Where a servo's lead leaves the case, it must not chafe, pull on its solder joints or let dust in. Design the piece that closes this exit. Datum: the end wall's outer face and the middle of the lead.

The lead is flat: three wires of Ø1.4 mm side by side. It is threaded through before it is soldered. The wall is 1.5 mm thick, with a notch 5.8 mm wide and 2.7 mm high, centred on the lead. The notch is open below until the bottom cover closes it. Inside, the room is 8.2 mm wide, and a circuit board lies 1.35 mm below the lead's middle; your piece must also hold that board down. Outside, stay within 6 mm of the wall and 4 mm below the lead's middle.

Expect grease, vibration and −10 to 60 °C. Quantity: 20,000 a year.

Sealing, gripping and pressing on the board all need a soft piece, and NBR stands the grease. It is compression moulded, with a blade that forms the lead's passage of 4.2 × 1.4 mm.

The neck is 3.0 mm high in a notch of 2.7 mm. Closing the cover squeezes its two 0.8 mm walls by about a fifth, onto the lead, so one squeeze both seals and grips.

A collar of 8.4 × 5.4 mm and 2.0 mm thick covers the notch outside. A flange 7.6 mm wide and 1.5 mm thick sits behind the wall. The groove between them is 1.65 mm long, so the piece can move only 0.15 mm in or out. The flange reaches 1.5 mm below the lead's middle, 0.15 mm further than the board's surface, and that overlap presses the board down.

Outside the collar a nose goes on for 2.8 mm, so the lead bends over rubber and not at the edge of the wall. In all it stands out 4.8 mm.

CAD program (OpenSCAD, mm):

```openscad
// Grommet.

$fn = 96;

case_l = 40.5;
rim_t = 0.75;
spigot_play = 0.1;
lip_t = 0.8;
spigot_l = case_l - 2 * (rim_t + spigot_play);
room_l = spigot_l - 2 * lip_t;
wire_d = 1.4;
collar_l = 2.0;
collar_w = 8.4;
collar_h = 5.4;
nose_l = 2.8;
neck_w = 5.8;
neck_h = 3.0;
collar_r = 0.8;
neck_r = 0.5;
rubber_edge_r = 0.4;
// inside the case; its foot bears on the board
flange_t = 1.5;
flange_w = 7.6;
flange_h = 3.8;

groove_l = (case_l - room_l) / 2;
eps = 0.01;

// A post with its top edge rounded.
module rounded_post(l, r, edge_r) {
    rotate_extrude()
        polygon(concat(
            [[0, 0], [r, 0]],
            [for (a = [0:5:90])
                [r - edge_r + edge_r * cos(a), l - edge_r + edge_r * sin(a)]],
            [[0, l]]
        ));
}

// A block with rounded corners and a rounded top edge.
module rubber_block(l, w, h, r, edge_r) {
    hull()
        for (x = [-1, 1], y = [-1, 1])
            translate([x * (w / 2 - r), y * (h / 2 - r), 0])
                rounded_post(l, r, edge_r);
}

module flange() {
    translate([0, (flange_h - neck_h) / 2, -groove_l - flange_t])
        linear_extrude(flange_t)
            offset(r = neck_r)
                square([flange_w - 2 * neck_r, flange_h - 2 * neck_r], center = true);
}

module wire_slot() {
    translate([0, 0, -groove_l - flange_t - 1])
        linear_extrude(groove_l + flange_t + collar_l + nose_l + 2)
            hull()
                for (x = [-wire_d, wire_d])
                    translate([x, 0])
                        circle(d = wire_d);
}

// Drawn along X from the case's outer face, about the middle wire.
module grommet() {
    rotate([90, 0, 90])
        difference() {
            union() {
                rubber_block(collar_l, collar_w, collar_h, collar_r, rubber_edge_r);
                translate([0, 0, -groove_l - eps])
                    rubber_block(groove_l + collar_l + nose_l + eps,
                                 neck_w, neck_h, neck_r, rubber_edge_r);
                flange();
            }
            wire_slot();
        }
}

grommet();
```
